On a toy insect, a wing of 0.3 mm film hangs under a holder that swings it 10° each way, 2.8 times a second. This part backs the film from below, so that it can't tear off its two pegs. From the wing's upright pivot, with x outward and y to the tail, the pegs stand at (2.3, 11) and (4, 19). They are upright, 3 mm thick, and reach 2.6 mm below the film. The film falls outward by 0.11 and rises toward the tail by 0.2 mm per mm. The body's cover passes at least 5 mm below the film there, and the part should stay hidden under the holder, about 17 x 30 mm, which spans x from -5 to 12 and y from -4 to 26. The wings get pulled by children. We need 100,000 a year.

Film held only at two holes would tear there, so the clamp spreads the load over a four-sided plate of about 7 x 14 mm around both pegs. It is moulded in ABS, which takes glue well.

The plate is 2.2 mm thick and its upper face follows the film's slope, so it presses evenly. The pegs pass right through and end about 0.4 mm beyond it, where the glue can form a collar.

The two holes are 3.12 mm wide, 0.12 mm over the pegs, which leaves a film of glue. They stand upright as the pegs do, about 13° off square to the plate, so the clamp goes on in one straight push. At least 1.2 mm of material remains around them. The outline draws in by 0.2 mm toward the free face as draft.

The part in CadQuery (millimetres):

```python
"""Left wing clamp, in the toy's own coordinates: the wing's pivot stands at WING_AT, where the film's underside is at z = 67."""

import math
import cadquery as cq

WING_AT, WING_DROOP, WING_RISE = (24.5, -12), 0.11, 0.2
WING_PLANE = cq.Plane(origin=(*WING_AT, 67), xDir=(1, 0, -WING_DROOP), normal=(WING_DROOP, -WING_RISE, 1))
WING_PEGS = [(26.8, -1), (28.5, 7)]
WING_PEG = 3
WING_CLAMP = [(23.2, -3.8), (29.5, -4.2), (32.3, 9.4), (25.6, 10.6)]


def grown(points, by):
    """A polygon with every side moved outward."""
    sides = list(zip(points, [*points[1:], points[0]]))
    turn = math.copysign(1, sum(a[0] * b[1] - a[1] * b[0] for a, b in sides))
    ways = [cq.Vector(b[1] - a[1], a[0] - b[0], 0).normalized() * turn for a, b in sides]
    return [
        (cq.Vector(*p, 0) + (m + n) * (by / (1 + m.dot(n)))).toTuple()[:2]
        for p, m, n in zip(points, [ways[-1], *ways], ways)
    ]


def on_wing(x, y, lift=0.0):
    o, n = WING_PLANE.origin, WING_PLANE.zDir
    return cq.Vector(x, y, o.z + (lift - n.x * (x - o.x) - n.y * (y - o.y)) / n.z)


def wing_slab(points, levels):
    """A body on the wing's slope: each level is a lift and how far the outline grows there."""
    rings = [[on_wing(*p, lift) for p in grown(points, by)] for lift, by in levels]
    return cq.Solid.makeLoft([cq.Wire.makePolygon(ring, close=True) for ring in rings], True)


pegs = (
    cq.Workplane("XY", origin=(0, 0, 55))
    .pushPoints(WING_PEGS)
    .circle((WING_PEG + 0.12) / 2)
    .extrude(30)
)

clamp = cq.Workplane(obj=wing_slab(WING_CLAMP, [(0, 0), (-2.2, -0.2)])).cut(pegs)

result = clamp
```
